One insulating housing carries each 200 A pole of a transfer switch and parts it from the next, 30 mm along. Positions, in mm, are (up, toward door) from the shaft's axis.

Bars 26.4 × 4 carry lugs 24 wide and 44 high: utility (−122.5, 17), generator (64, 81), load (95.5, 5). Two M4 screws, 12 apart, clamp each bar at heights −137.5, 49 and 110.5 on a 20 × 8 × 4 nut plate.

The arm, on a Ø22 hub, closes at 160° and 90° from up. There the bars' backs, at radius 66, lie 16.5 beyond its centre line, parallel to it. A 10 kA fault pushes them back with about 190 N and pulls a grooved 15 square iron (radius 50.5, 17 off the line) forward with 210.

M5 ties: (−72, −12), (42, 26), (97, −22), (−120, −14). Arc chute seats: (−97, 31), (27, 93). Arcs burn inside. 6,000 a year.

The load bar's outer face runs from its lug by (80, 5) and (80, 59) to (32, 59). The utility, generator and load bars each have a notch 6 wide and 2 deep in the edge toward the barrier, at heights −97, 31 and 56.

A 3 mm steel frame lies against the first housing's barrier. Its fuse ear reaches (−38, 127), and the tips of four M4 cam-switch screws stand 0.3 out of it at (−56.2, −0.9), (−56.2, 12.1), (−0.9, 56.2) and (12.1, 56.2). Lug shields and cable spacers snap into the outer barriers with barbs 0.8 and 0.6 high.

The housing is compression-moulded in BMC, a thermoset, because a thermoplastic would melt beside the arc. One moulding combines a 3 mm barrier with ribs 27 mm deep. It is open on one side, so every rib leaves the mould the same way and the next barrier closes it.

The ribs have 0.6° of draft. Over 27 mm that is 0.28 mm, which would tilt the bars and make the tips meet on an edge. The lands under the bars are therefore moulded up to 0.5 mm proud and milled square.

- **Bar seats:** 7 mm thick under the screws, with a pocket behind for the nut plate.
- **Fixed contacts:** a rib behind each bar, 5 mm thick at its thin end, takes the 190 N. Two lips in the iron's pocket hold it against 210 N.
- **Lugs:** a low rib 0.2 mm beside each stops it turning.
- **Barrier:** 10 mm past the lugs, to lengthen the path between poles.

CAD program (build123d, mm):

```python
"""Pole housing."""

from math import cos, radians, sin, tan
from build123d import *

CLEAR = {3: 3.4, 4: 4.5, 5: 5.5, 6: 6.6}  # clearance holes by thread
FRAME_T = 3
BASE_V = -50
POLE_PITCH = 30
BARRIER = 3
POLE_MID = (BARRIER + POLE_PITCH) / 2
DRAFT, ROOT_R = 0.6, 0.6  # degrees; the radius of the mouldings' inside corners
PLAY = 0.1
BAR_PLAY = 0.3
TIES = [(-72, -12), (42, 26), (97, -22), (-120, -14)]
TIE_BOSSES = (13, 19, 13, 13)
ARM_UTILITY = 160
ARM_GENERATOR = 90
ARM_NECK = 14
CONTACT_R = 66
TIP_L = 12
TIP_T = 2
BAR_W, BAR_T = POLE_PITCH - BARRIER - 2 * BAR_PLAY, 4  # located between the barriers; 1.9 A/mm2 at 200 A
RUNNER_T = 1.5
BAR_FACE = ARM_NECK / 2 + 2 * TIP_T + RUNNER_T  # from the closed arm's middle line
BAR_NOSE = CONTACT_R - TIP_L / 2 - 1
IRON = 15
IRON_GAP = 2
IRON_R = BAR_NOSE - 1 - IRON / 2
KEEPER_PLAY = 0.35
KEEPER_WALL = 3
KEEPER_MID, KEEPER_GROOVE = IRON + IRON_GAP, (1.5, 3.7)  # from the closed arm's middle line; deep, wide
ANVIL_FACE, ANVIL_T = BAR_FACE + BAR_T + PLAY, 5  # the rib behind a fixed contact
UTILITY_V, GENERATOR_V, LOAD_V = 17, 81, 5  # faces of the bars that the lugs sit on
UTILITY_LUG_U, GENERATOR_LUG_U, LOAD_LUG_U = -122.5, 64, 95.5
LOAD_RISER_U, LOAD_NOSE, LOAD_KEY_U, BAR_KEY = 80, (32, 59), 56, (6, 2)
LUG = 24
LUG_L = 21.5
LUG_H = 44
LUG_BORE = 15
LUG_FLOOR = 12.5
LUG_EDGE = 1.5
BAR_SCREW, BAR_SCREW_AT, BAR_SCREW_PITCH = (4, 16), 15, 12  # thread and length; from the lug's middle; across the bar
BAR_TAIL, SCREWED_TAIL = 13, 21  # from a lug's middle to its bar's end: on the generator bar, and on the two that are screwed there
BAR_SEATS = [(UTILITY_LUG_U - BAR_SCREW_AT, UTILITY_V), (GENERATOR_LUG_U - BAR_SCREW_AT, GENERATOR_V), (LOAD_LUG_U + BAR_SCREW_AT, LOAD_V)]
SEAT_LAND, SEAT_T, SEAT_BLOCK = (3, 5.5), 7, (14, 16)  # from the screws toward a bar's end and toward its middle; over the nut plate; wide and high
NUT_PLATE, NUT_PLATE_L, TIP_ROOM = (8, 4), 20, 1  # short of both barriers, so that 10 mm of creepage part the generator's from the load bar
LAND_STOCK, TAIL_GUARD, TAIL_LIP = 0.5, 8, 2  # milled off the lands, with their draft; the wall before the screws' heads; the lip over the generator bar's end
HOUSING_BACK, HOUSING_RIB, OVERHANG = BASE_V, 4, 10  # barriers stand OVERHANG beyond the lugs
BARRIER_CORNER, BARRIER_ROOT, BARRIER_RAMP, LEDGE_T = 8, 1.5, (-50, -95), 3  # the ramp: u of its top and its foot
BARRIER_EAR = (8, 10.5)  # beyond a screwed tail, and above its face
HOUSING_LOW = UTILITY_LUG_U - LUG_L / 2 - OVERHANG
HOUSING_STEP = GENERATOR_LUG_U + LUG_L / 2 + OVERHANG
HOUSING_TOP = LOAD_LUG_U + LUG_L / 2 + OVERHANG
CABLE_V = LUG_FLOOR + LUG_BORE / 2
CABLE_EXITS = [(HOUSING_LOW, UTILITY_V + CABLE_V, -1), (HOUSING_STEP, GENERATOR_V + CABLE_V, 1), (HOUSING_TOP, LOAD_V + CABLE_V, 1)]
SPACER_LEG = 18
SPACER_GRIP = 8
SPACER_BARB = (3, 0.6)
LUG_SEATS = [(UTILITY_LUG_U, UTILITY_V), (GENERATOR_LUG_U, GENERATOR_V), (LOAD_LUG_U, LOAD_V)]
SHIELD_L = 24
SHIELD_LEG = 19
SHIELD_BARB = (3, 0.8)
SHIELD_SEATS = [(u + way * 2 * BARRIER_ROOT, v + LUG_H + OVERHANG) for (u, v), (_, _, way) in zip(LUG_SEATS, CABLE_EXITS)]
HUB = 22
HUB_HOLE = HUB + 1
SIDE_PLAY = 0.2
CHUTE_R = (71, 96)
CHUTE_WALL = 3
CHUTE_SCREWS = [(-97, 31), (27, CHUTE_R[1] - CHUTE_WALL)]  # u, and v of the seat
BAR_KEYS = [(CHUTE_SCREWS[0][0], UTILITY_V), (CHUTE_SCREWS[1][0] + 4, GENERATOR_V), (LOAD_KEY_U, LOAD_NOSE[1])]
CHUTE_SEAT = 10
CHUTE_PILOT = (3, 8.5)
CAM_R = 22
MICRO_H = 15.9  # body height
MICRO_T = 10.3  # body thickness
MICRO_HINGE = -11.5  # lever's hinge along the body, from its middle
MICRO_TILT = 6.89  # lever's slope when free
MICRO_LEVER = 25  # lever's length from its hinge to its tip or to the roller's axis
MICRO_ROLLER = 4.8  # roller's diameter, 0 for a plain lever
MICRO_PIVOT = (MICRO_HINGE, MICRO_H / 2 + 0.25, MICRO_T / 2)
MICRO_SHEET = 1.5
MOUNT_T = 3
MOUNT_SLOTS = [(12, -17), (25, -17)]
MOUNT_RELIEF = (6, 0.8)
MICRO_W = -FRAME_T - MOUNT_T - MICRO_SHEET
MICRO_STATIONS = (180, 90)  # the first pair is pressed on utility, the second on generator
UP = (Align.CENTER, Align.CENTER, Align.MIN)
DOWN = (Align.CENTER, Align.CENTER, Align.MAX)
CUT = Mode.SUBTRACT


def polar(radius, angle, aside=0):
    """The point at radius along a ray, and aside to its left."""
    c, s = cos(radians(angle)), sin(radians(angle))
    return radius * c - aside * s, radius * s + aside * c


def frame_at(origin, z, x):
    return Plane(origin=origin, x_dir=x, z_dir=z).location


def outline(points, radius=0):
    """A polygon that faces +z, with rounded corners."""
    turn = sum(a[0] * b[1] - a[1] * b[0] for a, b in zip(points, [*points[1:], points[0]]))
    with BuildSketch() as sketch:
        Polygon(*(points if turn > 0 else points[::-1]), align=None)
        if radius:
            fillet(sketch.vertices(), radius)
    return sketch.sketch


def span(x0, x1, y0, y1, radius=0):
    return outline([(x0, y0), (x1, y0), (x1, y1), (x0, y1)], radius)


def corners(sketch, points):
    return [sketch.vertices().sort_by_distance((*point, 0))[0] for point in points]


def facing_door(u, v, w=0):
    """A place in the switch whose z points to the door and whose x points up."""
    return frame_at((u, v, w), (0, 1, 0), (1, 0, 0))


def micro_place(station, layer):
    """A cam switch whose free roller touches the cam's low track at this angle."""
    dx, dy = polar(MICRO_LEVER, MICRO_TILT, 1.2 + MICRO_ROLLER / 2)
    roller = frame_at((*polar(CAM_R + MICRO_ROLLER / 2, station), MICRO_W - layer * MICRO_T), (0, 0, -1), (*polar(1, station - 90), 0))
    return roller * Pos(-MICRO_PIVOT[0] - dx, -MICRO_PIVOT[1] - dy)


MOUNT_SCREWS = [tuple((micro_place(station, 0) * Pos(*slot)).position)[:2] for station in MICRO_STATIONS for slot in MOUNT_SLOTS]
UTILITY_NOSE = polar(BAR_NOSE, ARM_UTILITY, BAR_FACE)
UTILITY_KNEE = (UTILITY_NOSE[0] + (UTILITY_V - UTILITY_NOSE[1]) / tan(radians(ARM_UTILITY)), UTILITY_V)
UTILITY_PATH = [UTILITY_NOSE, UTILITY_KNEE, (UTILITY_LUG_U - SCREWED_TAIL, UTILITY_V)]
GENERATOR_PATH = [(GENERATOR_LUG_U + BAR_TAIL, GENERATOR_V), (BAR_FACE, GENERATOR_V), (BAR_FACE, BAR_NOSE)]
LOAD_PATH = [(LOAD_LUG_U + SCREWED_TAIL, LOAD_V), (LOAD_RISER_U, LOAD_V), (LOAD_RISER_U, LOAD_NOSE[1]), LOAD_NOSE]
BAR_LANDS = [*([(u - low, v - BAR_T), (u + high, v - BAR_T)] for (u, v), (low, high) in zip(BAR_SEATS, (SEAT_LAND, SEAT_LAND[1:] * 2, SEAT_LAND[::-1]))),
             *([polar(CONTACT_R + s * side * (TIP_L / 2 - 1), angle, side * (BAR_FACE + BAR_T)) for s in (1, -1)] for angle, side in ((ARM_UTILITY, 1), (ARM_GENERATOR, -1)))]
HOUSING_ENDS = (UTILITY_PATH[-1][0] - BARRIER_EAR[0], LOAD_PATH[0][0] + BARRIER_EAR[0])


def barrier_outline():
    """Stands past the lugs and the chute's outlet, and covers the frame's fuse ear."""
    utility, generator, load = (v + LUG_H + OVERHANG for v in (UTILITY_V, GENERATOR_V, LOAD_V))
    (low, top), low_ear, top_ear = HOUSING_ENDS, UTILITY_V + BARRIER_EAR[1], LOAD_V + BARRIER_EAR[1]
    front = [(HOUSING_TOP, load), (HOUSING_STEP, load), (HOUSING_STEP, generator), *zip(BARRIER_RAMP, (generator, utility)), (HOUSING_LOW, utility)]
    with BuildSketch() as sketch:
        add(outline([(HOUSING_LOW, low_ear), (low, low_ear), (low, HOUSING_BACK), (top, HOUSING_BACK), (top, top_ear), (HOUSING_TOP, top_ear), *front]))
        fillet(corners(sketch, [front[0], *front[2:]]), BARRIER_CORNER)
        fillet(corners(sketch, [front[1], (low, low_ear), (top, top_ear)]), BARRIER_ROOT)
        Circle(HUB_HOLE / 2, mode=CUT)
        with Locations(*TIES):
            Circle(CLEAR[5] / 2, mode=CUT)
    return sketch.sketch


def barb_grooves():
    """Where the lug shields and the cable spacers catch in an outer barrier."""
    with BuildSketch() as sketch:
        with Locations(*[(u, v - SHIELD_LEG + SHIELD_BARB[0] / 2) for u, v in SHIELD_SEATS]):
            Rectangle(SHIELD_L + 4 * PLAY, SHIELD_BARB[0] + 2 * PLAY)
        with Locations(*[(u - way * (SPACER_GRIP - SPACER_BARB[0] / 2), v) for u, v, way in CABLE_EXITS]):
            Rectangle(SPACER_BARB[0] + 2 * PLAY, SPACER_LEG + 4 * PLAY)
    return sketch.sketch


def contact_seat(angle, side):
    """The anvil behind a fixed contact, and the pocket whose lips hold its keeper back."""
    (deep, wide), inside = KEEPER_GROOVE, IRON / 2 + KEEPER_PLAY
    outside, lip, floor = inside + KEEPER_WALL, ANVIL_FACE + wide - 2 * KEEPER_PLAY, KEEPER_MID + inside
    end, back = CONTACT_R + TIP_L / 2 - IRON_R, floor + KEEPER_WALL
    flank = [(inside, floor), (inside, lip), (inside - deep, lip), (inside - deep, ANVIL_FACE)]
    anvil = [(end, ANVIL_FACE), (end, ANVIL_FACE + ANVIL_T), (outside, back)]
    points = [(-outside, back), (-outside, lip), (-inside, ANVIL_FACE), *[(-x, y) for x, y in flank[::-1]], *flank, *anvil]
    return outline([polar(IRON_R + x, angle, side * y) for x, y in points], ROOT_R)


def land_strip(land, near, far):
    """A strip along a land, between two distances from its face toward the bar."""
    start, end = map(Vector, land)
    return frame_at(start, (0, 0, 1), end - start) * span(0, (end - start).length, near, far)


def housing_ribs():
    """Seats that hold the three bars, the chute's bosses, and the walls between the sources and the load.
    The upper boss carries a wall that keeps the chute's gas from the generator's lug and tab."""
    half, under = HOUSING_RIB / 2, BAR_T + PLAY
    back, shelf = HOUSING_BACK + half, LOAD_NOSE[1] + BAR_PLAY + half
    anvil, load_wall = ANVIL_FACE + ANVIL_T, LOAD_RISER_U + BAR_PLAY + HOUSING_RIB
    ribs = [span(*HOUSING_ENDS, HOUSING_BACK, HOUSING_BACK + HOUSING_RIB)]
    for (tail, top), way in ((UTILITY_PATH[-1], -1), (LOAD_PATH[0], 1)):
        ribs.append(span(tail + way * BAR_PLAY, tail + way * (BAR_PLAY + HOUSING_RIB), back, top + TAIL_GUARD))
    end, ledge, lip = GENERATOR_PATH[0][0] + BAR_PLAY, GENERATOR_V - under, GENERATOR_V + PLAY
    ribs.append(outline([(end, shelf), (end + HOUSING_RIB, shelf), (end + HOUSING_RIB, lip + LEDGE_T), (end - TAIL_LIP, lip + LEDGE_T), (end - TAIL_LIP, lip), (end, lip),
                         (end, ledge), (end - HOUSING_RIB, ledge), (end - HOUSING_RIB, ledge - LEDGE_T), (end, ledge - 2 * LEDGE_T)]))
    flank = [(SEAT_LAND[1], BAR_T + 1), (SEAT_LAND[1], BAR_T + LEDGE_T), (SEAT_BLOCK[0] / 2, BAR_T + LEDGE_T + half), (SEAT_BLOCK[0] / 2, BAR_T + SEAT_BLOCK[1])]
    walled = [(SCREWED_TAIL - BAR_SCREW_AT + half, y) for _, y in (flank[0], flank[-1])]
    for (u, v), (lower, upper) in zip(BAR_SEATS, ((walled, flank), (flank, flank), (flank, walled))):
        ribs.append(outline([*[(u - x, v - y) for x, y in lower], *[(u + x, v - y) for x, y in upper[::-1]]]))
    ribs += [land_strip(land, -half, LAND_STOCK) for land in BAR_LANDS]
    (low_u, low_v), (top_u, top_v) = CHUTE_SCREWS
    boss, wall, edge = top_u - CHUTE_SEAT / 2, top_u + CHUTE_SEAT / 2 + ROOT_R, SHIELD_SEATS[1][1]
    ribs += [span(low_u - half, low_u + half, back, UTILITY_V - under), span(low_u - CHUTE_SEAT / 2, low_u + CHUTE_SEAT / 2, UTILITY_V + PLAY, low_v, 1),
             span(top_u - half, top_u + half, shelf, ledge),
             outline([(boss, lip), (wall + BARRIER, lip), (wall + BARRIER, edge), (wall, edge), (wall, top_v), (boss, top_v)], ROOT_R)]
    return ribs + [
        contact_seat(ARM_UTILITY, 1),
        contact_seat(ARM_GENERATOR, -1),
        span(TIES[0][0] - half, TIES[0][0] + half, back, polar(CONTACT_R, ARM_UTILITY, ANVIL_FACE + half)[1]),
        span(anvil, load_wall - half, shelf - half, shelf + half),
        span(load_wall - HOUSING_RIB, load_wall, LOAD_V + BAR_T, shelf + half),
        span(load_wall - half, load_wall + half, back, LOAD_V - under),
    ]


def housing_moulding():
    """Open toward the next pole, whose barrier shuts it."""
    deep = POLE_PITCH - BARRIER
    floor = Plane.XY.offset(BARRIER)
    with BuildPart() as housing:
        extrude(barrier_outline(), BARRIER)
        for rib in housing_ribs():
            extrude(floor * rib, deep, taper=DRAFT)
        for u, v in BAR_SEATS:
            roof, wide = v - BAR_T - SEAT_T, NUT_PLATE[0] / 2 + SIDE_PLAY
            pocket = span(u - wide, u + wide, roof - NUT_PLATE[1] - TIP_ROOM, roof)
            extrude(Plane.XY.offset(POLE_MID - NUT_PLATE_L / 2) * pocket, POLE_PITCH - POLE_MID + NUT_PLATE_L / 2, taper=-DRAFT, mode=CUT)
        with BuildSketch(floor):
            for tie, boss in zip(TIES, TIE_BOSSES):
                with Locations(tie):
                    Circle(boss / 2)
        extrude(amount=deep, taper=DRAFT)
        with BuildSketch(floor):
            with Locations(*TIES):
                Circle(CLEAR[5] / 2)
        extrude(amount=deep, taper=-DRAFT, mode=CUT)
        with BuildSketch(floor):  # keys in the bars' notches
            with Locations(*[(u, v - BAR_T / 2) for u, v in BAR_KEYS]):
                Rectangle(BAR_KEY[0] - 2 * BAR_PLAY, BAR_T + 2)
        extrude(amount=POLE_MID - BAR_W / 2 + BAR_KEY[1] - BARRIER)
        with BuildSketch(floor):  # ribs that keep the lugs from turning
            with Locations(*[(u, v + LUG_FLOOR / 2) for u, v in LUG_SEATS]):
                Rectangle(LUG_L - 2 * LUG_EDGE, HOUSING_RIB)
        extrude(amount=POLE_MID - LUG / 2 - BARRIER - SIDE_PLAY)
        extrude(barb_grooves(), SHIELD_BARB[1] + 2 * PLAY, mode=CUT)
        with Locations(*MOUNT_SCREWS):
            Cylinder(MOUNT_RELIEF[0] / 2, MOUNT_RELIEF[1], align=UP, mode=CUT)
    return housing.part


with BuildPart() as housing:
    add(housing_moulding())
    for land in BAR_LANDS:  # milled square, so that the bars lie flat and the tips meet flat
        extrude(Plane.XY.offset(BARRIER) * land_strip(land, 0, BAR_T), POLE_PITCH, mode=CUT)
    with Locations(*[facing_door(u, v, POLE_MID) for u, v in CHUTE_SCREWS]):  # drilled after moulding
        Cylinder(CHUTE_PILOT[0] / 2, CHUTE_PILOT[1], align=DOWN, mode=CUT)
    with Locations(*[facing_door(u, v - BAR_T, POLE_MID) for u, v in BAR_SEATS]), GridLocations(0, BAR_SCREW_PITCH, 1, 2):
        Cylinder(CLEAR[BAR_SCREW[0]] / 2, SEAT_T, align=DOWN, mode=CUT)

result = housing.part
```
